Please design the back wall of a welded headstock for a balancing machine. It holds the spindle's belt end, and the motor is slid in through it. It stands between side walls 708 apart, under a top plate at height 802. Two feet, 25 high, meet its inner face beside the side walls. Heights are from the bed's ways, y from the spindle axis, negative toward the operator.

- **Spindle housing:** tail 140 in diameter at height 605. The belts press it down with 1.8 kN.
- **Motor:** reaches from y -129 to +188 and up to height 398. Its plate, 260 wide here, has its underside at 84 and sticks out through the wall. For the belts, both drop by 29 or rise by 25.
- **Belt guard:** four posts with M10 studs 16 long, at y ±300, heights 90 and 733; three M6 at y -332, heights 141.5, 411.5 and 681.5.
- **Phase sensor bracket:** two M6 at y ±11, height 706.

Dry workshop, 40 machines a year.

The wall needs a hole large enough for a motor directly under a bore that carries 1.8 kN. I cut it from 20 mm S235 plate, 708 x 802, and weld it into the box.

- **Motor port:** 420 x 430, from height 50 to 480. The motor passes with 22 to spare at its wider side. The lowered plate reaches 84 - 29 = 55, and the raised motor 398 + 25 = 423, so both stay inside the port.
- **Web under the bore:** 55 high. As a plain beam across the port it would see 1800 x 420 / 4 = 189 N m, and 189,000 / (20 x 55² / 6) = 19 MPa. The plate beside the bore helps it further.
- **Thickness:** 20 also takes the full 16 mm of the guard posts' studs, and gives the housing a seat 20 long.
- **Bore:** laser cut 8 undersize and finished to 140 after welding, in line with the front seat.
- **Port corners:** radius 25, to keep notches out of the loaded web.

CAD program (OpenSCAD, mm):

```openscad
// Headstock back.

$fn = 96;

AXIS_H = 605;  // above the ways
HEAD_HALF = 362;
HEAD_H = 810;
HEAD_T = 8;
HEAD_BACK_T = 20;
MOTOR_PORT_HALF = 210;
MOTOR_PORT_LOW = 50;
MOTOR_PORT_HIGH = 480;
MOTOR_PORT_R = 25;
BELT_GUARD_LOW = 13;
BELT_SIDE_SCREW_IN = 30;
BELT_SIDE_SCREW_PITCH = 270;
GUARD_POST_Y = 300;
GUARD_POST_HS = [90, 733];
HOUSING_TAIL_D = 140;
PULLEY_HUB_D = 76;
PHASE_GAP = 1;
PHASE_BRACKET_W = 44;
PHASE_SCREW_H = 42;
PHASE_AT = 8;  // front nut's back face, from the sensing face

function pair(pitch, middle = 0) = [middle - pitch / 2, middle + pitch / 2];

BETWEEN_WALLS = pair(2 * (HEAD_HALF - HEAD_T));
PHASE_FACE_H = AXIS_H + PULLEY_HUB_D / 2 + 12 + PHASE_GAP;  // over the head of the pulley's set screw
PHASE_SHELF_H = PHASE_FACE_H + PHASE_AT;

// Hole places, as [y, height]
PHASE_SCREWS = [for (y = pair(PHASE_BRACKET_W / 2)) [y, PHASE_SHELF_H + PHASE_SCREW_H]];
GUARD_POSTS = [for (y = pair(2 * GUARD_POST_Y), h = GUARD_POST_HS) [y, h]];
BELT_GUARD_MID = (BELT_GUARD_LOW + HEAD_H) / 2;
BELT_SIDE_SCREWS = [for (k = [-1, 0, 1]) [BELT_SIDE_SCREW_IN - HEAD_HALF, BELT_GUARD_MID + k * BELT_SIDE_SCREW_PITCH]];

module holes(d, places) {
    for (at = places)
        translate(at) circle(d = d);
}

module motor_port() {
    offset(r = MOTOR_PORT_R) offset(delta = -MOTOR_PORT_R)
        translate([-MOTOR_PORT_HALF, MOTOR_PORT_LOW])
            square([2 * MOTOR_PORT_HALF, MOTOR_PORT_HIGH - MOTOR_PORT_LOW]);
}

module back() {
    rotate([90, 0, 90])
        linear_extrude(HEAD_BACK_T)
            difference() {
                translate([BETWEEN_WALLS[0], 0])
                    square([BETWEEN_WALLS[1] - BETWEEN_WALLS[0], HEAD_H - HEAD_T]);
                motor_port();
                holes(HOUSING_TAIL_D, [[0, AXIS_H]], $fn = 192);
                holes(10, GUARD_POSTS);
                holes(6, concat(PHASE_SCREWS, BELT_SIDE_SCREWS));
            }
}

back();
```
